A self-driving truck carries its navigation sensors on an 80 × 3 mm steel tube, about 1.15 m up, and this part is the tube's foot. The tube and four upright gussets, reaching 28 mm out from it to front, back and sides, are welded on top. Below lies the truck's flat steel top. From the tube's axis it has four M10 threads on a 104 mm square, a 50 mm hole for the cables, and two 8.3 mm holes 54 mm to either side and 26 mm toward the forks. Someone may push the sensor head with 300 N. After removal the pole must return to its heading within a fraction of a degree, and never back to front. 300 a year, indoors.

A push of 300 N at 1.15 m gives 345 N m at the foot. Tipping over one edge, two bolts 122 mm away hold it with 1.4 kN each, little for M10.

The gussets reach 68 mm from the axis, so a 140 mm square gives them full footing and leaves 18 mm of edge beyond the bolts. In 10 mm plate, a bolt's 1,400 N acts 34 mm from the tube on a strip about 67 mm wide, which gives 43 MPa, and the plate is thick enough to stay reasonably flat under the welds.

Two reamed 8 mm holes hold pressed dowels that drop into the truck's 8.3 mm holes, so the heading repeats to about 0.3°, from one end of their play to the other. As both sit toward the forks, the pole can't go on reversed. The bolt holes are 11 mm and leave locating to the dowels. The 50 mm centre hole continues the cable way. S235 is laser cut, reamed and tumbled; nothing here needs a stronger steel.

CAD program (build123d, mm):

```python
"""Pole flange."""

import math
from build123d import *

SIDES = (-1, 1)


def four(w, h, centre=(0, 0)):
    return [(centre[0] + a * w / 2, centre[1] + b * h / 2) for a in SIDES for b in SIDES]


def both(*half):
    """The corners of one side, followed by their mirror image in x."""
    return [*half, *((-c[0], *c[1:]) for c in reversed(half))]


FLANGE = 140
FLANGE_T = 10
POLE_BOLTS = four(104, 104)
POLE_DOWELS = both((54, 26))
UP = (Align.CENTER, Align.CENTER, Align.MIN)
X, Y, Z = Vector(1, 0, 0), Vector(0, 1, 0), Vector(0, 0, 1)
CUT = Mode.SUBTRACT


def outline(*corners):
    """A face through corners (x, y); a third number rounds that corner, or chamfers it if negative."""
    points, ends = [Vector(c[0], c[1]) for c in corners], []
    for k, (corner, p) in enumerate(zip(corners, points)):
        size = corner[2] if len(corner) > 2 else 0
        a, b = (points[k - 1] - p).normalized(), (points[(k + 1) % len(points)] - p).normalized()
        half = math.radians(a.get_angle(b)) / 2
        back = size / math.tan(half) if size > 0 else -size
        crown = p + (a + b).normalized() * (size / math.sin(half) - size) if size > 0 else None
        ends.append((p + a * back, crown, p + b * back))
    edges = []
    for (start, crown, end), following in zip(ends, ends[1:] + ends[:1]):
        if crown is not None:
            edges.append(Edge.make_three_point_arc(start, crown, end))
        elif (end - start).length > 1e-6:
            edges.append(Edge.make_line(start, end))
        if (following[0] - end).length > 1e-6:
            edges.append(Edge.make_line(end, following[0]))
    return upward(edges)


def upward(edges):
    face = Face(Wire(edges))
    return face if face.normal_at().Z > 0 else -face


def oblong(w, h, r=0, at=(0, 0)):
    return outline(*[(at[0] + a * w / 2, at[1] + b * h / 2, r) for a, b in ((1, -1), (1, 1), (-1, 1), (-1, -1))])


def facing(at, way, x=None):
    """A place whose z points along way."""
    way = Vector(way).normalized()
    return Location(Plane(tuple(at), x_dir=x or (Y if abs(way.X) > 0.999 else X - way * way.X), z_dir=way))


def rod(d, length, *starts, way=Z, mode=Mode.ADD):
    with Locations(*[facing((*p, 0)[:3], way) for p in starts or [(0, 0, 0)]]):
        Cylinder(d / 2, length, align=UP, mode=mode)


def bore(d, depth, *mouths, way=Z):
    rod(d, depth, *mouths, way=way, mode=CUT)


with BuildPart() as p:
    extrude(oblong(FLANGE, FLANGE, 14), FLANGE_T)
    bore(50, FLANGE_T)
    bore(11, FLANGE_T, *POLE_BOLTS)
    bore(8, FLANGE_T, *POLE_DOWELS)

result = p.part
```
